Everything a tool carrier lifts hangs on the plate that closes the front of its welded nose. Take the drive shaft's axis as datum.

- Behind it: two side plates with outer faces 105 mm from the axis, 7.94 mm thick; a roof with its top 63 mm up; a floor with its underside 49 mm down.
- A bearing housing of 79.7 mm diameter passes through. Its collar, 86 mm across and 4 mm thick, must end flush with the front face, where the coupling flange clamps it.
- The flange, whose lower edge lies 31 mm below the axis at the sides, is held by six M10 screws: (±54, 4), (±83, 0), (±83, 42). They reach 12 mm past its rear face, and nobody can hold nuts inside the nose.
- Load: 250 kg, centred 519 mm ahead of this plate's front face.
- Outdoor use; 150 a year.

With no access for nuts, the plate itself must hold the threads. I use 12.7 mm S355, which gives the M10 screws 12 mm of engagement.

The load tips the flange with 2,452 N × 0.519 m = 1,273 N m. If it turns about its lower edge, 31 mm below the axis, the two upper screws take about 6.2 kN each, which is modest for M10. The outer screws stand 14 mm from the side plates' inner faces, so their pull has a short way into the sides.

The outline is a plain 210 × 112 mm rectangle, laser-cut and welded to the box behind. An 80 mm bore passes the housing, and a counterbore of 86.1 mm, 3.95 ± 0.02 mm deep, sinks the collar flush to within 0.1 mm. The flange then clamps the housing without screws of its own. With collar and counterbore both 4 mm, a counterbore cut slightly deep would leave the housing loose. I ask the housing's designer to hold the collar to 4 ± 0.02 mm; that leaves 0.01 to 0.09 mm for the flange to press on.

Weld shrinkage can use up the 0.05 mm a side round the collar. So the joint face is skimmed after welding, by 0.5 mm at most, and the bore and counterbore are cut then too. Threads, bore, counterbore and joint face stay free of paint.

CAD program (CadQuery, mm):

```python
"""Nose front. The drive shaft's axis lies at x = 0, y = 349; y points up, and the front face is z = 12.7."""

import cadquery as cq

SIDES = (-1, 1)

T13 = 12.7
PTO_Z = 349
NOSE_X = 105
NOSE_LOW = 300
NOSE_TOP = 412
FLANGE_SCREWS = [(s * x, z) for s in SIDES for x, z in ((54, 353), (83, 349), (83, 391))]
FLANGE_SCREW_D = 10  # threads stand at the major diameter
PTO_HOUSING_D = 80
PTO_COLLAR = (86, 4)
COLLAR_PROUD = 0.05  # for the flange to press on; the counterbore is cut after welding, from the skimmed face


def make_nose_front():
    return (
        cq.Workplane("XY", origin=(0, NOSE_LOW, 0))
        .box(2 * NOSE_X, NOSE_TOP - NOSE_LOW, T13, centered=(True, False, False))
        .faces(">Z")
        .workplane(origin=(0, PTO_Z, T13))
        .cboreHole(PTO_HOUSING_D, PTO_COLLAR[0] + 0.1, PTO_COLLAR[1] - COLLAR_PROUD)
        .faces(">Z")
        .workplane(origin=(0, 0, T13))
        .pushPoints(FLANGE_SCREWS)
        .hole(FLANGE_SCREW_D)
    )


result = make_nose_front()
```
